- Inside a current transformer, this piece holds the two ends of the coil for soldering to the outgoing lead. A pull on the lead must not reach the joints.
- Datum: middle of its underside; x runs along the coil.
- Support: two flanges at x = ±21.15 mm, each with a tab 4 mm wide, about 1 mm thick and 1 mm high. The coil's surface is 0.5 mm below the datum.
- Coil ends: 1.5 mm wires rising at x = 22.6 mm, y = ±4.5 mm, to 6 mm above the datum.
- Lead: 5.4 mm thick, arriving along y = 0 from the -x side, held by a cable tie 2.5 mm wide and 1 mm thick.
- Cover: a shallow domed roof, 7.6 to 7.9 mm above the datum.
- Soldering heat, then up to 120 °C in service; 30,000 a year.

A flat plate, 48.6 × 16 × 1 mm, reaches past both flanges and the wire ends. It is moulded in glass-filled PBT, which stands the warm coil and brief soldering. Slots of 1.3 × 4.2 mm drop over the tabs, and 1.7 mm holes hold the wires upright as solder posts.

The lead lies on the plate against an upright bar, 20 mm long and 1.4 mm thick. The tie goes round both. With only 0.5 mm above the coil, it cannot pass underneath, so a 3 × 9.2 mm window lets it lie within the plate's own thickness. A notch 1 mm deep in the bar's top stops it from sliding along when the lead is pulled.

Bar and two short posts rise to 7.4 mm, 0.2 to 0.5 mm below the roof, so the bridge cannot lift off its tabs. They have 1° of draft, and everything draws in one direction without slides.

The model, in build123d:

```python
"""Terminal bridge. Spans the flanges: it holds the winding's ends as solder posts, and anchors the lead clear of the coil"""

from build123d import *

DRAFT = 1
PLAY = 0.2
UP = (0, 0, 1)
STANDING = (Align.CENTER, Align.MIN)
WIRE_D = 1.5
COIL_L = 41
FLANGE_T = 1.3
TAB_W = 4
TAIL_X = 22.6
TAIL_Y = 4.5
BRIDGE_X, BRIDGE_W, BRIDGE_T, POST_X, POST_L, POST_H = 24.3, 16, 1, 8, 5, 6.4
LEAD_D = 5.4  # 5 A takes 2 x 1.5 mm2, here with the thin walls of EN 50306
TIE_X, TIE_SLOT, TIE_BAR_L, TIE_BAR_T = -11, 3, 20, 1.4  # the lead is tied to a bar on the terminal bridge
TIE_T = 1


def drafted(start, end, angle, mode=Mode.ADD):
    """Extrudes the last plan sketch from z = start to z = end, its sides leaning in by angle."""
    root = Plane((0, 0, start), z_dir=(0, 0, end - start))
    for prism in (Pos(Z=start) * extrude(amount=end - start, dir=UP, mode=Mode.PRIVATE)).solids():
        add(prism.draft(prism.faces().filter_by(Plane.XY, reverse=True), root, angle), mode=mode)


def tie_window():
    """The cable tie's way through the bridge, under the lead and the bar."""
    with BuildPart() as way:
        with BuildSketch():
            with Locations((TIE_X, TIE_BAR_T / 2)):
                Rectangle(TIE_SLOT, LEAD_D + TIE_BAR_T + 2 * (TIE_T + PLAY))
        extrude(amount=BRIDGE_T)
    return way.part


with BuildPart() as bridge:
    with BuildSketch():
        RectangleRounded(2 * BRIDGE_X, BRIDGE_W, BRIDGE_T)
        with GridLocations(COIL_L + FLANGE_T, 0, 2, 1):
            Rectangle(FLANGE_T, TAB_W + PLAY, mode=Mode.SUBTRACT)
        with Locations((TAIL_X, -TAIL_Y), (TAIL_X, TAIL_Y)):
            Circle((WIRE_D + PLAY) / 2, mode=Mode.SUBTRACT)
    extrude(amount=BRIDGE_T)
    add(tie_window(), mode=Mode.SUBTRACT)
    with BuildSketch():  # the bar that the lead is tied to, and posts; the roof over them keeps the bridge on its tabs
        with Locations((TIE_X, LEAD_D / 2)):
            Rectangle(TIE_BAR_L, TIE_BAR_T, align=STANDING)
        with Locations((POST_X, 0)), GridLocations(0, BRIDGE_W - 2 * BRIDGE_T, 1, 2):
            Rectangle(POST_L, TIE_BAR_T)
    drafted(BRIDGE_T, BRIDGE_T + POST_H, DRAFT)
    with Locations((TIE_X, 0, BRIDGE_T + POST_H)):  # the tie lies in a notch, and cannot slide along the bar
        Box(TIE_SLOT, BRIDGE_W, 2 * TIE_T, mode=Mode.SUBTRACT)

result = bridge.part
```
